This part closes one side of a welded machine cabinet, turns the rear corner and forms the side of the rear doorway. A cooling fan sits behind it.

Measured from the cabinet's front face (y), its side face (x, inward) and the skin's lower edge (z):
- The front leg's sheet ends at y = 42; the cabinet's rear face is at y = 800. Height 748.
- The rear doorway starts at x = 120. Its sill and header are 40 mm tubes that carry the door; they end against this part and are welded to it, as is a 30 mm flat bar under the deck's rear edge.
- Frame posts stand 1.5 mm inside the side and rear faces.
- Fan: 120 mm square with a 115 mm throat, centred at y = 400, z = 374, with M4 threads on a 105 mm square. Its blades come within 3.6 mm of the skin's inner face.
- At least 40 per cent of the throat open, and no finger through.
- Left and right are mirror images; hands touch the edges.

400 a year.

The posts leave 1.5 mm for the skin, so it is 1.5 mm DC01, laser-cut and bent twice: once round the rear corner, once into a 40 mm return that covers the ends of the doorway's tubes. The frame carries the machine; the skin closes the side, and its return holds the doorway's tubes, with the door, and the bar under the deck.

The fan grille is cut in the same laser run, which saves a separate guard. Thirteen slots, 4 mm high at 8 mm pitch, follow the round throat. They open about 4,900 mm² of its 10,400 mm², or 47 per cent. Eleven slots of 5 mm would open 48 per cent, but let a fingertip in: ISO 13857 asks for 10 mm from such a slot to the blades, and they turn as near as 5.1 mm behind the outer face. For 4 mm slots, 2 mm is enough. Four 4.5 mm holes take the fan's screws from outside.

Because the fan sits at mid-height, the whole blank is symmetrical top to bottom. Turned upside down, the left skin is the right one. The cut edges are broken by 0.3 mm for the hands and for the powder coat.

The part in CadQuery (millimetres):

```python
"""Side skin, the right one. x = 0 is its outer face and inward is -x; y runs back from the cabinet's front face; z = 0 is its mid-height, 374 above its lower edge."""

import math
import cadquery as cq

CLEAR = {3: 3.4, 4: 4.5, 5: 5.5, 6: 6.6, 8: 9.0}
DEPTH = 800
MID_Y = DEPTH / 2
LEG_Z = 105
DECK_Z = 855
SHEET = 1.5
HEAVY_SHEET = 2
BRUSHED = 0.3  # the edges of the bent skins are broken by so much
FRAME_TOP = DECK_Z - HEAVY_SHEET
SKIN_HEIGHT = FRAME_TOP - LEG_Z
TUBE = 40
LEG_WIDTH = 120
LEG_RETURN = 42
FAN = 120
FAN_HOLES = [(a, b) for a in (-52.5, 52.5) for b in (-52.5, 52.5)]
FAN_SLOT = 4  # a higher slot needs 10 mm to the blades (ISO 13857)

# bent sheet, with the inner and then the outer bend radii
skin = (
    cq.Workplane("XY")
    .polyline([
        (0, LEG_RETURN),
        (0, DEPTH),
        (-LEG_WIDTH, DEPTH),
        (-LEG_WIDTH, DEPTH - TUBE),
        (-LEG_WIDTH + SHEET, DEPTH - TUBE),
        (-LEG_WIDTH + SHEET, DEPTH - SHEET),
        (-SHEET, DEPTH - SHEET),
        (-SHEET, LEG_RETURN),
    ])
    .close()
    .extrude(SKIN_HEIGHT / 2, both=True)
    .edges("|Z and >>Y[-2]").fillet(SHEET)
    .edges("|Z and >Y").fillet(2 * SHEET)
)

# fan grille
for z in range(-48, 49, 2 * FAN_SLOT):
    width = 2 * round(math.sqrt((FAN / 2 - 3) ** 2 - z * z))
    skin = skin.cut(
        cq.Workplane("YZ", origin=(0, MID_Y, z)).slot2D(width, FAN_SLOT).extrude(-SHEET)
    )

# break the cut edges, but not the short ones across the sheet or the upright lines of the bends
skin = (
    skin.edges()
    .filter(lambda e: e.Length() > SHEET + 0.1)
    .filter(lambda e: e.Length() < SKIN_HEIGHT - 1 or e.Center().y < DEPTH - TUBE + 1)
    .chamfer(BRUSHED)
)

# fan screws
result = skin.cut(
    cq.Workplane("YZ", origin=(0, MID_Y, 0))
    .pushPoints(FAN_HOLES)
    .circle(CLEAR[4] / 2)
    .extrude(-SHEET)
)
```
